Design the plate that closes the underside of a robot arm's base and keeps coolant from the wiring inside. It lies in a round recess 174 mm across and 4 mm deep, measured up from the mounting face, where six M3 threads are evenly spaced on a 164 mm circle. Inside them a foam ring, 146 to 156 mm across and 3 mm thick, sits in a further recess 2 mm deep and must be pressed flush with the ledge. The base then stands on a flat pedestal, so neither plate nor screw heads, which are 1.65 mm high, may reach the mounting face. It carries no other load, and comes off only for work on the harness. We need 1,000 a year.

Depth decides this plate. The recess gives 4 mm and the screw heads take 1.65, so 2 mm sheet leaves the heads 0.35 mm clear of the pedestal. A 3 mm sheet would let them stand proud.

It is a flat disc of 5052-H32, laser cut in one pass with no bends and no tooling. The alloy withstands coolant without paint. The diameter is 173 mm, which leaves 0.5 mm all round in the recess. Six plain 3.4 mm holes take the M3 screws, and 2.8 mm of metal remains between each hole and the edge.

The plate bears metal to metal on the ledge round the screws. The foam is therefore always squeezed from 3 to 2 mm, however hard the screws are tightened.

CAD program (FreeCAD, mm):

```python
"""Base cover. z = 0 is its lower face, which lies 2 mm above the base's mounting face."""

import math

import FreeCAD as App
import Part
from FreeCAD import Vector

COVER_R = 87
COVER_T = 2
COVER_PCD = 164
CLEAR = {3: 3.4, 4: 4.5, 5: 5.5}


def polar(r, angle, z=0):
    a = math.radians(angle)
    return Vector(r * math.cos(a), r * math.sin(a), z)


def circle_of(r, n, z, start=0):
    """n places on a circle."""
    return [polar(r, start + 360 * k / n, z) for k in range(n)]


def disc_with_holes(r, thick, places, d):
    disc = Part.makeCylinder(r, thick)
    return disc.cut([Part.makeCylinder(d / 2, thick, p) for p in places])


def cover_places(z):
    return circle_of(COVER_PCD / 2, 6, z)


def make_base_cover():
    return disc_with_holes(COVER_R - 0.5, COVER_T, cover_places(0), CLEAR[3])


result = make_base_cover()
Part.show(result)
```
